Design the container of a single-use 2000 mL media bottle. Its level must be readable front and back, every 100 mL from 200 mL.

Measure heights down from the rim. A cap screws onto a 47.5 mm neck with a right-hand, one-start thread: 52.5 mm over the crest, 6 mm pitch, 2.5 turns from 24 mm down, lower flank 7 degrees, upper 30. Its skirt reaches 33 mm down; keep the neck otherwise plain to 35 mm. A soft ring, 49 mm outside and 41 mm inside, presses on the rim with up to 220 N. Below the skirt, a filling fork 4 mm thick with a 48 mm slot carries 23 N.

A gloved hand spans 105 mm. The body fits 130 mm square and 300 mm high, and weighs 365 g at most. It sees -30 °C, gamma rays and 0.12 bar. Tooling money is tight. We need 100,000 a year.

The level must show and the mass is limited, so the bottle is clear PETG with a 2.2 mm wall, about 303 g. Blowing it from a tube needs only one mould.

The body is 115 mm square. Recesses in the front and back walls bring the grip to between 98 and 103 mm, with four finger hollows in each. Bevelled corners shorten the diagonal to 142 mm, so the tube thins less there. The base is raised 2.5 mm to keep the pinched seam off the bench.

The thread is 2.65 mm wide at its root, under two neck walls, so it fills solid. A lathe then bores the neck to 43.8 mm and faces the rim, which gives the soft ring a flat face. A 60 mm support ring, its underside 41 mm below the rim, leaves the fork 6.1 mm of height above the shoulder.

Front and back each have 19 marks, 0.3 mm deep, spaced wider beside the recesses.

The part in CadQuery (millimetres):

```python
"""Bottle. Heights run up from the bench, at z = 0; the rim, from which the brief measures down, is at z = 266."""

import math
import cadquery as cq

DRAFT = 1  # on the bottle's sides, from the seam
WIDTH, HEIGHT = 115, 266
WALL = 2.2
BEVEL, CORNER_R, HEEL_R = 14.5, 18, 16
SEAM_R = 300  # blends the drafted halves of each side
SHOULDER_Z = 198.5  # where the shoulder's cone meets the middle of a wall
SHOULDER_SLOPE, SHOULDER_R = 30, 17
PUSH_UP_D, PUSH_UP_H, PUSH_UP_RAMP, PUSH_UP_R = 74, 2.5, 14, 15
DIMPLE_D = 9
GRIP_X, GRIP_Z, GRIP_H = 4, 58, 96
GRIP_DEPTH = 8.5
GRIP_RAMP, GRIP_FLOOR_R, GRIP_EDGE_R = 10, 11, 4
FINGERS, FINGER_PITCH, FINGER_RIDGE, FINGER_R = 4, 20, 3, 14
MARKS = [21, 29.5, 38, 46.5, 55, 63.5, 72.5, 81.5, 90.5, 99, 108, 117, 126, 134.5, 143.5, 152.5, 161, 169.5, 178]
MARK_LONG, MARK_SHORT, MARK_W, MARK_DEPTH, MARK_DRAFT = 11, 5, 1, 0.3, 30
FRONT_SCALE_X, BACK_SCALE_X = -35, 1.5
THROAT_D, THROAT_R, THROAT_Z = 45.5, 8, 223.5
RING_D, RING_Z, RING_H, RING_EDGE, RING_EDGE_R, RING_ROOT_R = 60, 225, 3.5, 1.2, 0.5, 1
STEP_D, STEP_FOOT, STEP_TOP, STEP_R = 51, 2, 3, 0.4
NECK_D = 47.5
BORE_D, RIM_R = 43.8, 0.5  # bored and faced after blowing
TAPER_FOOT, TAPER_TOP, TAPER_R = 224.5, 227, 3  # where the throat's bore widens to the neck's
THREAD_D, PITCH, TURNS = 52.5, 6, 2.5
CREST_W, CREST_R, LOAD_FLANK, LEAD_FLANK = 0.9, 0.3, 7, 30
THREAD_FOOT = 242


def tan(degrees):
    return math.tan(math.radians(degrees))


def shoulder_z(r):
    """Height of the bottle's shoulder at radius r."""
    return SHOULDER_Z + (WIDTH / 2 - r) * tan(SHOULDER_SLOPE)


def parallel(points, distance):
    """The corners of an open polyline, moved to its left by the distance."""
    normals = []
    for (x0, y0), (x1, y1) in zip(points, points[1:]):
        length = math.hypot(x1 - x0, y1 - y0)
        normals.append(((y0 - y1) / length, (x1 - x0) / length))
    moved = []
    for (x, y), (ax, ay), (bx, by) in zip(points, [normals[0], *normals], [*normals, normals[-1]]):
        k = distance / (1 + ax * bx + ay * by)
        moved.append((x + k * (ax + bx), y + k * (ay + by)))
    return moved


def corners(*points):
    """Selector of a profile's corners at the points."""
    first, *others = [cq.selectors.NearestToPointSelector((x, y, 0)) for x, y in points]
    return sum(others, first)


def turned(profile):
    """The profile, drawn in XZ, revolved about the bottle's axis."""
    return cq.Workplane("XZ").placeSketch(profile).revolve(360, (0, 0, 0), (0, 1, 0))


def grip_recess(inset):
    """The front grip: a rippled floor between three ramps, open at the corner. The inset widens it all round."""
    face, mid = -WIDTH / 2, GRIP_Z + GRIP_H / 2
    floor, out, run = face + GRIP_DEPTH, face - GRIP_DEPTH, GRIP_H / 2 + GRIP_RAMP
    ripple = [(floor - FINGER_RIDGE * (k % 2), mid + (k - FINGERS + 1) * FINGER_PITCH / 2) for k in range(2 * FINGERS - 1)]
    outline = parallel([(out, mid - run), (floor, GRIP_Z + GRIP_RAMP), *ripple,
                        (floor, GRIP_Z + GRIP_H - GRIP_RAMP), (out, mid + run)], -inset)
    ridges = outline[3:-3:2]
    hollows = [p for p in outline[1:-1] if p not in ridges]
    side = (
        cq.Sketch()
        .polygon([*outline, outline[0]])
        .vertices(corners(*hollows)).fillet(FINGER_R + inset).reset()
        .vertices(corners(*ridges)).fillet(FINGER_R - inset).reset()
    )
    ramp = cq.Plane(origin=(GRIP_X, face, 0), xDir=(0, 0, 1), normal=(GRIP_DEPTH, -GRIP_RAMP, 0))
    return (
        cq.Workplane("YZ", origin=(-WIDTH / 2, 0, 0)).placeSketch(side).extrude(WIDTH)
        .intersect(cq.Workplane(ramp).workplane(offset=-inset).rect(4 * WIDTH, 4 * WIDTH).extrude(2 * WIDTH))
        .faces("<X").edges("not <Y").fillet(GRIP_FLOOR_R + inset)
    )


def body_form(inset=0):
    """The body up to the throat: its outside, or the form that lies deeper by the inset."""
    recess = grip_recess(inset)
    flat = WIDTH / 2 - BEVEL
    corner = [(WIDTH / 2 - flat * tan(DRAFT), flat + flat * tan(DRAFT)), (flat, WIDTH / 2)]
    back = [(WIDTH / 2, 0), *corner, *[(-x, y) for x, y in corner[::-1]]]
    around = [*back, *[(-x, -y) for x, y in back]]
    around = parallel([around[-1], *around, around[0]], inset)[1:-1]
    plan = (
        cq.Sketch()
        .polygon([*around, around[0]])
        .vertices("not (<X or >X)").fillet(CORNER_R - inset).reset()
        .vertices("<X or >X").fillet(SEAM_R - inset).reset()
    )
    throat = (THROAT_D / 2, shoulder_z(THROAT_D / 2))
    base = [(PUSH_UP_D / 2 - PUSH_UP_RAMP, PUSH_UP_H), (PUSH_UP_D / 2, 0)]
    outline = parallel([(0, PUSH_UP_H), *base, (WIDTH, 0), (WIDTH, shoulder_z(WIDTH)), throat,
                        (THROAT_D / 2, THROAT_Z)], inset)
    side = (
        cq.Sketch()
        .polygon([*outline, (0, THROAT_Z), outline[0]])
        .vertices(corners(outline[5])).fillet(THROAT_R + inset).reset()
        .vertices(corners(outline[1])).fillet(PUSH_UP_R + inset).reset()
        .vertices(corners(outline[2])).fillet(PUSH_UP_R - inset).reset()
    )
    body = cq.Workplane("XY").placeSketch(plan).extrude(THROAT_Z).intersect(turned(side))
    shoulder = body.faces("%CONE").faces(">Z")
    body = shoulder.edges().filter(lambda e: e.BoundingBox().zmax < SHOULDER_Z + 1).fillet(SHOULDER_R - inset)
    body = body.newObject(body.faces("<Z").val().outerWire().Edges()).fillet(HEEL_R - inset)
    body = body.cut(recess.add(recess.mirror("XZ")))
    # the upright edge of each grip; the fillet runs on from it around the whole rim
    wall, mid = WIDTH / 2 - inset, GRIP_Z + GRIP_H / 2
    rims = (cq.selectors.NearestToPointSelector((GRIP_X, -wall, mid))
            + cq.selectors.NearestToPointSelector((GRIP_X, wall, mid)))
    return body.edges(rims).fillet(GRIP_EDGE_R - inset)


def ridge(root, crest, turns):
    """A buttress ridge with round ends. Its loaded flank starts at z = 0, and faces down on a neck, up in a cap."""
    way = math.copysign(1, crest - root)
    foot, tip = ((r - THREAD_D / 2) * tan(LOAD_FLANK) for r in (root, crest))
    tooth = (
        cq.Sketch()
        .polygon([(root, foot), (crest, tip), (crest, tip + way * CREST_W),
                  (root, tip + way * CREST_W + (crest - root) * tan(LEAD_FLANK)), (root, foot)])
        .vertices(cq.selectors.BoxSelector((crest - 0.1, -PITCH, -1), (crest + 0.1, PITCH, 1)))
        .fillet(CREST_R).reset()
    )
    section = cq.Workplane("XZ").placeSketch(tooth)
    quarter = section.sweep(cq.Wire.makeHelix(PITCH, PITCH / 4, crest), isFrenet=True).val()
    start, end = (section.revolve(90, (root, 0, 0), (root, z, 0)).val() for z in (-way, way))
    *places, last = [cq.Location((0, 0, k * PITCH / 4), (0, 0, 1), 90 * k) for k in range(round(4 * turns) + 1)]
    return cq.Workplane("XY").newObject([start, *[quarter.moved(place) for place in places], end.moved(last)])


def neck_form():
    """The outside of the neck, from the throat upward."""
    throat, neck, step, ring = (d / 2 for d in (THROAT_D, NECK_D, STEP_D, RING_D))
    roots = [(throat, RING_Z), (neck, RING_Z + RING_H)]
    steps = [(step, RING_Z + STEP_FOOT), (step, RING_Z + STEP_TOP)]
    thread = ridge(neck - CREST_R, THREAD_D / 2, TURNS)
    side = (
        cq.Sketch()
        .polygon([(0, THROAT_Z), (throat, THROAT_Z), roots[0], (ring, RING_Z), (ring, RING_Z + RING_EDGE), *steps,
                  roots[1], (neck, HEIGHT), (0, HEIGHT), (0, THROAT_Z)])
        .vertices(">X").fillet(RING_EDGE_R).reset()
        .vertices(corners(*steps)).fillet(STEP_R).reset()
        .vertices(corners(*roots)).fillet(RING_ROOT_R).reset()
    )
    return turned(side).union(thread.translate((0, 0, THREAD_FOOT)))


def scale_marks(plane):
    """A scale, with its 2000 mL mark set aside."""
    return (
        cq.Workplane(plane)
        .pushPoints([(MARK_LONG if z == MARKS[-1] else 0, z) for z in MARKS[::2]])
        .rect(MARK_LONG, MARK_W, centered=(False, True))
        .pushPoints([(0, z) for z in MARKS[1::2]])
        .rect(MARK_SHORT, MARK_W, centered=(False, True))
        .extrude(-MARK_DEPTH, taper=MARK_DRAFT)
    )


body, cavity, neck = body_form(), body_form(WALL), neck_form()
front = cq.Plane(origin=(FRONT_SCALE_X, -WIDTH / 2, 0), xDir=(1, 0, 0), normal=(0, -1, 0))
back = cq.Plane(origin=(BACK_SCALE_X, WIDTH / 2, 0), xDir=(-1, 0, 0), normal=(0, 1, 0))
dimple = cq.Workplane("XY", origin=(0, 0, PUSH_UP_H)).cylinder(2 * MARK_DEPTH, DIMPLE_D / 2)

throat, bore = THROAT_D / 2 - WALL, BORE_D / 2
taper = [(throat, TAPER_FOOT), (bore, TAPER_TOP)]
side = (
    cq.Sketch()
    .polygon([(0, THROAT_Z), (throat, THROAT_Z), *taper, (bore, HEIGHT), (0, HEIGHT), (0, THROAT_Z)])
    .vertices(corners(*taper)).fillet(TAPER_R).reset()
)
bottle = (
    body.cut(cavity)
    .union(neck)
    .cut(turned(side))
    .edges(">Z").fillet(RIM_R)
    .cut(scale_marks(front))
    .cut(scale_marks(back))
    .cut(dimple)
)

result = bottle
```
